This part pumps the oil in a hand-worked jack. With the stroke fully in, its front end touches the pump chamber's floor, the datum. It slides 12 mm in a ground 12 mm steel bore that runs from 1.5 to 38.5 mm and widens evenly to 13 mm over its last 1.4 mm. At 49 mm, stroke in, an 8 mm hardened pin joins it to two links whose inner faces are 13.3 mm apart and which rock 1.25° each way. A lever passing behind leaves a radius of 13 mm free round that pin. Oil pressure is 53.6 MPa rated and 67 MPa at most. When the stroke ends on the floor, a user leaning on the handle puts 13.2 kN through the part. Air must not stay in the chamber. An 8.5 × 2 O-ring with a 1.3 mm backup ring is to seal it. Yearly number: 3,000.

Rated pressure gives 6.07 kN, but the 13.2 kN at the end of the stroke governs. The thinnest section is the seal groove, 8.7 mm across, at 13,200 / 59.4 = 222 MPa. I use 42CrMo4, bought quenched and tempered and then ground, because the shank rubs in its bore on every stroke.

The shank is 11.96 mm, 0.04 mm under the bore. An 11 mm nose lands flat on the floor and so drives the air out with the oil. The groove lies close behind it, at 4.5 to 8.5 mm, so the seal is still well inside the bore with the stroke fully out; its corners are rounded to 0.5 mm.

The eye is a ball of 12 mm radius, turned in one with the shank, with two flats 12.7 mm apart for the links. That puts 1.5 pin diameters of steel round the pin's centre, and still passes the lever. A 1 mm radius blends ball and shank. The pin's hole is reamed to 8.1 mm.

The model, in CadQuery:

```python
"""Plunger."""

from math import sqrt
import cadquery as cq

EDGE = 0.5  # usual chamfer
PUMP_M = 18
PLUNGER_D = 12
PLUNGER_PLAY = 0.04
PLUNGER_EYE = 49
HEAD_R, HEAD_FILLET = 12, 1  # the plunger's eye is a ball with two flats, 1.5 pin diameters round the pin's centre
PLUNGER_NOSE = (11, 2)  # bottoms on the port's floor, and so drives out the air
PLUNGER_GROOVE = (8.7, 4.5, 8.5)
CRANK_T = 12.7
PIN_HOLE = 8.1

d, (nose_d, nose_l) = PLUNGER_D - PLUNGER_PLAY, PLUNGER_NOSE
groove_d, groove_start, groove_end = PLUNGER_GROOVE
neck = PLUNGER_EYE - sqrt(HEAD_R**2 - d**2 / 4)

plunger = (
    cq.Workplane("XZ")
    .moveTo(0, 0)
    .lineTo(nose_d / 2, 0)
    .lineTo(nose_d / 2, nose_l)
    .lineTo(d / 2, nose_l + (d - nose_d) / 2)
    .lineTo(d / 2, groove_start)
    .lineTo(groove_d / 2, groove_start)
    .lineTo(groove_d / 2, groove_end)
    .lineTo(d / 2, groove_end)
    .lineTo(d / 2, neck)
    .threePointArc((HEAD_R, PLUNGER_EYE), (0, PLUNGER_EYE + HEAD_R))
    .close()
    .revolve(360, (0, 0, 0), (0, 1, 0))
)
plunger = plunger.edges(cq.selectors.NearestToPointSelector((0, 0, neck))).fillet(HEAD_FILLET)
plunger = plunger.edges("%CIRCLE").edges(
    cq.selectors.BoxSelector(
        (-1, -1, groove_start - 0.1), (1, 1, groove_end + 0.1)
    )
).filter(lambda e: abs(2 * e.radius() - groove_d) < 1e-3).fillet(EDGE)

flats = cq.Workplane("XY").box(
    CRANK_T, 3 * HEAD_R, 2 * PLUNGER_EYE, centered=(True, True, False)
)  # flats for the links
pin = (
    cq.Workplane("YZ", origin=(0, 0, PLUNGER_EYE))
    .circle(PIN_HOLE / 2)
    .extrude(PUMP_M / 2, both=True)
)

result = plunger.intersect(flats).cut(pin)
```
